- This is the straight link between elbow and wrist of a robot arm; wiring runs through it.
- Datum: the end that stands on the floor of the elbow's socket. The socket is 75.3 mm in bore and 22 mm deep.
- The other end meets the wrist flange's 75 mm collar at 297.9 mm. The flange has a spigot 16 mm long that will be turned 0.3 mm under your bore.
- Each neighbour has an M3 set screw to fix the angle, both on one line along the tube, at 19.2 and 289.9 mm.
- Loads: 150 N m bending at the elbow and about 30 N m twist. Under 60 N at the wrist end it may sag 0.03 mm from the socket's mouth.
- Mass: 0.45 kg at most.
- Indoors, flour dust, wiped down. 3,000 a year.

Sag and mass between them leave one sensible wall. Outside, the socket asks for 75 mm. With a 2 mm wall the bore is 71 mm and the tube sags 60 × 276³ / (3 × 69,000 × 306,000) = 0.02 mm at 0.37 kg. A 1 mm wall would sag nearly 0.04 mm, and a 3 mm wall would weigh about 0.55 kg.

Stress is low: 150,000 / 8,150 = 18 MPa. So 6061-T6 drawn tube serves, with only its ends turned to length, then drilled and anodised.

Both ends are bonded, in gaps of 0.15 mm all round. On the spigot, 30 N m means 30,000 / (π × 71 × 16 × 35.5) = 0.24 MPa of shear. A 3.1 mm hole at each set screw lets the screw fix the angle while the adhesive cures. A 0.5 mm chamfer leads the tube into the socket.

CAD program (CadQuery, mm):

```python
"""Forearm tube. Bonded at both ends; a set screw clocks each bond."""

import cadquery as cq

FOREARM = 392.25
WRIST_STEP = 94.65
LEAD_IN, EDGE = 0.5, 0.3
PORT = WRIST_STEP - 49
FLANGE = 2.2
FORE_BORE = 71
ELBOW_MOUTH = 63
LOCK_EDGE = 2.8
ELBOW_SOCKET = 22
FORE_D = 75
NECK_GROOVE = 4
NECK_COLLAR = 1.5
LOCK_SCREW = 3
NECK_SCREW = 8
NECK_LENGTH = FLANGE + NECK_GROOVE + NECK_COLLAR
FORE_START = ELBOW_MOUTH - ELBOW_SOCKET
FORE_LENGTH = FOREARM - PORT - NECK_LENGTH - FORE_START

LOCK_HEIGHTS = (ELBOW_SOCKET - LOCK_EDGE, FORE_LENGTH - NECK_SCREW)

tube = (
    cq.Workplane("XY")
    .circle(FORE_D / 2)
    .circle(FORE_BORE / 2)
    .extrude(FORE_LENGTH)
    .faces("<Z")
    .edges(cq.selectors.RadiusNthSelector(-1))
    .chamfer(LEAD_IN)
    .faces(">Z")
    .edges(cq.selectors.RadiusNthSelector(0))
    .chamfer(EDGE)
)

lock_holes = (
    cq.Workplane("YZ", origin=(FORE_D / 2, 0, 0))
    .pushPoints([(0, z) for z in LOCK_HEIGHTS])
    .circle((LOCK_SCREW + 0.1) / 2)
    .extrude(-4)
)

result = tube.cut(lock_holes)
```
